In a diffusion cell, this part holds a dose of cream or liquid over 1 cm² of a membrane 25 mm across, and presses the membrane's rim down to seal it. Heights count from the membrane's upper face. It stands in a round recess of 25.3 mm, whose wall is cut by a notch 3.2 mm wide, open at the top, with its floor at 1.2 mm. A threaded ring is screwed down over it: the ring's web is 2 mm thick, has a 16.4 mm opening and bears at 10.2 mm, and its inside is 30 mm across. The ring's turning must not twist the membrane. A sensor looks straight down on the dose. The part meets drugs, solvents and hot washing. Each instrument has twelve, so 1,200 are made a year.

Drugs and solvents attack many plastics; PTFE resists them and gives under pressure, so it seals on the membrane without a gasket. The shape is round, so it is turned from bar.

The bore is 11.3 mm, which gives 1.00 cm², and runs straight through, so the sensor sees the dose. The outside is 25 mm, 0.15 mm clear of the recess all round. Its foot presses on the rim between the two, but for a 0.3 mm chamfer at the outside.

At 10.2 mm it steps in to a neck of 16 mm, and the ring bears on that step. The chamber is 13 mm high in all and stands 0.8 mm above the ring.

To stop it turning, a 2.9 mm cross hole at 3 mm takes a pressed 3 mm steel pin, which lies in the recess's notch. The hole stops 2.5 mm short of the bore, so the dose never meets the pin. The pin clears the notch's floor by 0.3 mm, so all the ring's force reaches the membrane.

CAD program (CadQuery, mm):

```python
"""Dosage chamber."""

import cadquery as cq

DOWEL_D = 3

ORIFICE = 11.3
MEMBRANE_D = 25
CHAMBER_H = 13
KEY_Z = 3
KEY_L = 6
KEY_TIP = 14.2

r = MEMBRANE_D / 2

chamber = (
    cq.Workplane("XZ")
    .polyline([
        (ORIFICE / 2, 0),
        (r - 0.3, 0),
        (r, 0.3),
        (r, CHAMBER_H - 2.8),
        (8, CHAMBER_H - 2.8),
        (8, CHAMBER_H),
        (ORIFICE / 2, CHAMBER_H),
    ])
    .close()
    .revolve(360, (0, 0, 0), (0, 1, 0))
)

key = (
    cq.Workplane("XZ", origin=(0, KEY_TIP, KEY_Z))
    .circle((DOWEL_D - 0.1) / 2)
    .extrude(KEY_L)
)

result = chamber.cut(key)
```
